The foot of a tin walker is kept level by a link, and this part is the pivot at the link's lower end.

- Datum: the face of the foot frame's cheek that looks toward the leg. The cheek is steel, 0.5 mm thick, and both its sides can be reached before the foot is closed.
- The link is 0.6 mm thick with a 2.1 mm hole. Its near face runs 0.85 mm from the datum.
- The link swings 8.6° each way, about once a second, and must neither come off nor be pinched.
- Load: up to 20 N across the pivot when someone pushes the foot.
- Dry or barely oiled, indoors.
- 40,000 a year, two in each robot.

A pivot that holds a thin link at a fixed distance from a thin cheek can be one headed stud. In C10C wire, the head is upset and the tail extruded, with no cutting.

The shank is 2.0 mm for the link's 2.1 mm hole and 1.55 mm long. The link's far face lies at 1.45 mm, so the 4 mm head stays 0.1 mm clear of it and cannot pinch. The head is 0.7 mm thick.

The tail is 1.5 mm through the cheek. The shoulder at its root stops on the cheek, so riveting cannot shorten the running length. Behind the cheek it is spread to 2.2 mm, 0.35 mm high.

With 20 N at the link's middle, 1.15 mm out, the tail sees 23 / 0.33 = 70 MPa.

The part in FreeCAD (millimetres):

```python
"""Link stud."""

import FreeCAD as App
import Part
from FreeCAD import Vector

TIN = 0.25
LEG_X = 16
LEG_W = 15
LINK_T = 0.6
CHEEK_X = 8
CHEEK_T = 0.5
PIN_D = 2
PLAY = 0.1
POINT = 0.2
PIN_HEAD = (4, 0.7)
STUD_TAIL = 1.5
PEEN_SPREAD, PEEN_H = 0.7, 0.35
LEG_IN = LEG_X - LEG_W / 2
LINK_X = LEG_IN + TIN + PLAY


def stepped(start, steps, point=POINT):
    """A stepped pin from z = start, pointed at both ends."""
    bottom = start
    cylinders = []
    for d, end in steps:
        cylinders.append(Part.makeCylinder(d / 2, end - start, Vector(0, 0, start)))
        start = end
    pin = cylinders[0].multiFuse(cylinders[1:]).removeSplitter()
    if point:
        ends = [e for e in pin.Edges if min(abs(e.CenterOfMass.z - z) for z in (bottom, start)) < 1e-4]
        pin = pin.makeChamfer(point, ends)
    return pin


def rivet_tail(d, grip, bent):
    """Steps of a tail through sheet this thick, up from z = 0: peened over, or as long as that takes."""
    length = (grip * d**2 + PEEN_H * (d + PEEN_SPREAD) ** 2) / (d - PLAY) ** 2
    return [(d, grip), (d + PEEN_SPREAD, grip + PEEN_H)] if bent else [(d - PLAY, length)]


STUD_SHOULDER = LINK_X + LINK_T + PLAY - (LEG_X - CHEEK_X)


def link_stud_steps(bent=True):
    return -STUD_SHOULDER - PIN_HEAD[1], [(PIN_HEAD[0], -STUD_SHOULDER), (PIN_D, 0), *rivet_tail(STUD_TAIL, CHEEK_T, bent)]


bent = True

result = stepped(*link_stud_steps(bent), POINT / 2)
Part.show(result)
```
